The plug joins a hose with five cores, 2.4 mm outside and 1.5 mm bore, to a console, and people free it by hand. From the wall's outer face at the row's middle, the socket offers five guides of 6.1 mm bore, 7.5 mm apart and about 6 mm deep. O-rings of 3.55 x 1.8 mm follow in 6.5 mm glands centred 9.5 mm deep, and the bores, 4.5 mm wide beyond the guides, end at 14 mm. Two windows in a 2.5 mm wall have their outer edges 24 mm from the middle; one is 9.6 mm wide, the other 8. A hood, 42 x 14 mm outside, reaches 32 mm out and locks on through side notches 3 mm high, centred 18.2 mm out. It may take a 40 N sideways knock at its end, and air at 130 kPa pushes the plug out. Yearly number: 3,000.

Each nipple has two jobs, so it has two diameters. The root, 5.9 mm thick and 5.8 mm long, runs in the guide and takes the knock: 40 N x 32 mm shared by five roots gives about 13 MPa. The thinner end, 3.8 mm, touches only the O-ring and squeezes it by 25 %. Its tip tapers to ease it into the ring, but the taper alone would start too wide: the ring, 7.15 mm outside, closes to 2.9 mm or less in its 6.5 mm gland, and would meet a sharp edge of 3.2 mm, which can cut it. This edge is therefore rounded by 0.4 mm, so that the tip starts at less than 2.6 mm.

ABS suits the spring clips and takes solvent bonding of the cores, which sit 4 mm deep. In the mould one slide forms the nipples whole, so no parting line crosses a seal.

The clips are 1.5 mm thick and bend over about 20 mm. Passing the 0.7 mm barb strains them by about 0.4 %. The barbs are undercut by 12 degrees, so the air's push of 7.4 N draws them in. Clips 9 and 7.4 mm wide fit one way round only. Pads behind them meet the hood before a hard pinch overbends them, and their bridges lock into the hood's notches.

CAD program (CadQuery, mm):

```python
"""Plug body. Five plain nipples in a row, and a spring clip at each end; pinching the clips frees it."""

import math
import cadquery as cq

DRAFT = 1  # degrees, on moulded walls
SLOPE = math.tan(math.radians(DRAFT))
PIN_SLOPE = math.tan(math.radians(0.7))  # on bosses and in bores
GLUE = 0.05  # bond line
CORE_D = 2.4
CORE_BORE = 1.5
CORE_GRIP = 4
WALL = 2.5
PORT_PITCH = 7.5
SOCKET_DEEP = 7.5
NIPPLE_D, NIPPLE_L, NIPPLE_ROOT, NIPPLE_LEAD = 3.8, 13.5, (5.9, 5.8), 1.3  # the land that seals; the root's diameter and length
GLAND_W = 2.4
GLAND_LIP = 0.8
GLAND_Z = -SOCKET_DEEP - GLAND_LIP - GLAND_W / 2
PORTS = [PORT_PITCH * (2 - k) for k in range(5)]
LATCH_X, LATCH_ROOT, HOOD = 24, 19.5, (42, 14, 32)
LATCH_W = {1: 9, -1: 7.4}  # the two clips differ in width, so that the plug goes in one way round only
LATCH_POST, LATCH_BRIDGE, LATCH_BARB, LATCH_PLAY, LATCH_HOOK = 2.4, 2.6, 0.7, 0.4, math.tan(math.radians(12))
LATCH_RIBS = [(2.5, 0.7), (5.5, 1.1), (8.5, 1.8)]  # finger pad on each clip: the place and height of its ribs


def plug_bores(past=0):
    """The air ways of the plug: from the nipples' tips, and from the sockets for the cores."""
    bore = lambda x, d, long, way: cq.Solid.makeCone(d / 2, d / 2 + long * PIN_SLOPE, long, cq.Vector(x, 0, 2.5), cq.Vector(0, 0, way))
    return [bore(x, CORE_BORE, NIPPLE_L + 2.5 + past, -1) for x in PORTS], [bore(x, CORE_D + GLUE, CORE_GRIP + past, 1) for x in PORTS]


inner, back, face, catch = HOOD[0] / 2 - 1.9, LATCH_X - 1.6, LATCH_X - 0.1, -WALL - LATCH_PLAY
# Two pads meet the hood before a hard pinch overbends the clip; the barb is hooked, so that the air's push draws it in.
pads = [point for z, gap in ((9, 0.4), (2, 0.9)) for point in ((back, z + 1.6), (HOOD[0] / 2 + gap, z + 0.6), (HOOD[0] / 2 + gap, z - 0.6), (back, z - 1.6))]
ribs = [point for z, high in LATCH_RIBS for point in ((face, z), (face + high, z + 0.2), (face + high, z + 1), (face, z + 1.6))]
clip = [(inner - LATCH_POST, 0), (inner, 0), (inner, LATCH_ROOT - LATCH_BRIDGE), (back, LATCH_ROOT - LATCH_BRIDGE), *pads, (back, -7), (back + 1, -7), (LATCH_X + LATCH_BARB, catch - 0.9),
        (LATCH_X + LATCH_BARB, catch + LATCH_BARB * LATCH_HOOK), (face, catch - 0.1 * LATCH_HOOK), *ribs, (face, LATCH_ROOT), (inner - LATCH_POST, LATCH_ROOT)]

half = HOOD[1] / 2 - 1.7
body = (
    cq.Workplane("YZ")
    .polyline([(0, 0), (half, half * SLOPE), (half, 2 - half * SLOPE), (0, 2), (-half, 2 - half * SLOPE), (-half, half * SLOPE)])
    .close()
    .extrude(inner - 0.7, both=True)
)

for side, wide in LATCH_W.items():
    middle = cq.Wire.makePolygon([cq.Vector(side * x, 0, z) for x, z in clip[::side]], close=True)
    edge = middle.offset2D(-wide / 2 * math.tan(math.radians(0.6)), "intersection")[0]
    for way in (1, -1):
        body = body.union(cq.Solid.makeLoft([middle, edge.translate(cq.Vector(0, way * wide / 2, 0))], True))

root, step, top = NIPPLE_ROOT[0] / 2, -NIPPLE_ROOT[1], 2.5 + CORE_GRIP
land = [(NIPPLE_D / 2 + (z - GLAND_Z) * PIN_SLOPE, z) for z in (NIPPLE_LEAD - NIPPLE_L, step - 1)]
outline = (
    cq.Sketch()
    .polygon([(0, -NIPPLE_L), (NIPPLE_D / 2 - 0.3, -NIPPLE_L), *land, (root + step * PIN_SLOPE, step), (root + PIN_SLOPE, 1), (root, 1), (root, top), (0, top), (0, -NIPPLE_L)])
    .vertices("<Y and (not <X)")
    .fillet(0.4)  # a sharp tip would cut the O-ring, which closes to 2.9 or less in its gland
)
nipple = cq.Workplane("XZ").placeSketch(outline).revolve(360, (0, 0, 0), (0, 1, 0))
for x in PORTS:
    body = body.union(nipple.translate((x, 0, 0)))

for bores in plug_bores(1):
    for bore in bores:
        body = body.cut(bore)

result = body
```
